The drive at the foot of an antenna mast needs a front and two side walls against dust and fingers. A separate flat top is bonded on and carries a 1.1 kg foam absorber.

Datum: x = 0 in the middle, z = 0 on the steel plate where the walls stand, y = 0 at the turntable's axis, positive to the rear; mm. The side walls lie against plastic faces at x = ±200 and are held there by M5 screws at y = 150 and 470, z = 20. The rear is closed by a plate whose back is at y = 480.

Inside is a metal box, 305 wide, 153 high, with its front at y = 60.5. Plugs and switches on it stick out forward within x 52 to 105, z 59 to 125, and must stay in reach. The plate's front edge is at y = 40, and clamp screws occupy x = 220 and beyond. Metal is unwelcome. 25 a year.

Front and sides can be one strip, which leaves no joints at the visible corners. I use 4 mm ABS: it is not metal, it bonds to a plastic top, and it bends hot round a simple form. A mould would not pay at 25 a year.

The inside width is 400 mm, so the walls sit flat on their fixing faces; outside it is 408 mm, 16 mm clear of the clamp screws. The front's inner face is at y = 59, which leaves 1.5 mm to the metal box, and the sides run back 425 mm to finish flush with the rear plate. At 184 mm high, the walls keep the top 31 mm above the box.

The bends have an inner radius of 8 mm, twice the thickness. A window 70 × 82 mm with 3 mm corners frames the plugs and switches. Each side has two 5.5 mm holes at 20 mm height, so four screws free the whole cover, once the plugs are undone, whose leads run through the window.

The part in FreeCAD (millimetres):

```python
"""Cover wall. Its origin is at the middle of the front's lower outer edge, so y = 0 here is y = 55 from the turntable's axis."""

import FreeCAD as App
import Part
from FreeCAD import Vector

CLEAR = {3: 3.4, 4: 4.5, 5: 5.5, 6: 6.6, 8: 9}
MAST_Y = 400
PVC_T = 20
GUSSET_Y = MAST_Y + 60
GUSSET_W = 400
COVER_FRONT = 55
COVER_T = 4
COVER_BEND = 8
COVER_H = 184
COVER_REAR = GUSSET_Y + PVC_T
WINDOW, WINDOW_CORNER, WINDOW_X, WINDOW_Z = (70, 82), 3, 79, 94
COVER_SCREW_Y = (150, GUSSET_Y + PVC_T / 2)
COVER_SCREW_Z = 20


def channel(width, height, t, bend, length):
    """A folded U that stands on y = 0 and runs along z."""

    def block(w, h, y, radius):
        """A block from y upwards, with its two lower corners rounded."""
        box = Part.makeBox(w, h, length, Vector(-w / 2, y, 0))
        corners = [e for e in box.Edges
                   if abs(e.CenterOfMass.y - y) < 1e-6 and abs(e.CenterOfMass.z - length / 2) < 1e-6]
        return box.makeFillet(radius, corners)

    return block(width, height, 0, bend + t).cut(block(width - 2 * t, 2 * height, t, bend))


COVER_W, COVER_L = GUSSET_W + 2 * COVER_T, COVER_REAR - COVER_FRONT

wall = channel(COVER_W, COVER_L, COVER_T, COVER_BEND, COVER_H)

window = Part.makeBox(WINDOW[0], COVER_T, WINDOW[1],
                      Vector(WINDOW_X - WINDOW[0] / 2, 0, WINDOW_Z - WINDOW[1] / 2))
window = window.makeFillet(WINDOW_CORNER, [e for e in window.Edges if abs(e.Length - COVER_T) < 1e-6])
wall = wall.cut(window)

for y in COVER_SCREW_Y:
    wall = wall.cut(Part.makeCylinder(CLEAR[5] / 2, 2 * COVER_W,
                                      Vector(-COVER_W, y - COVER_FRONT, COVER_SCREW_Z), Vector(1, 0, 0)))

result = wall.removeSplitter()
Part.show(result)
```
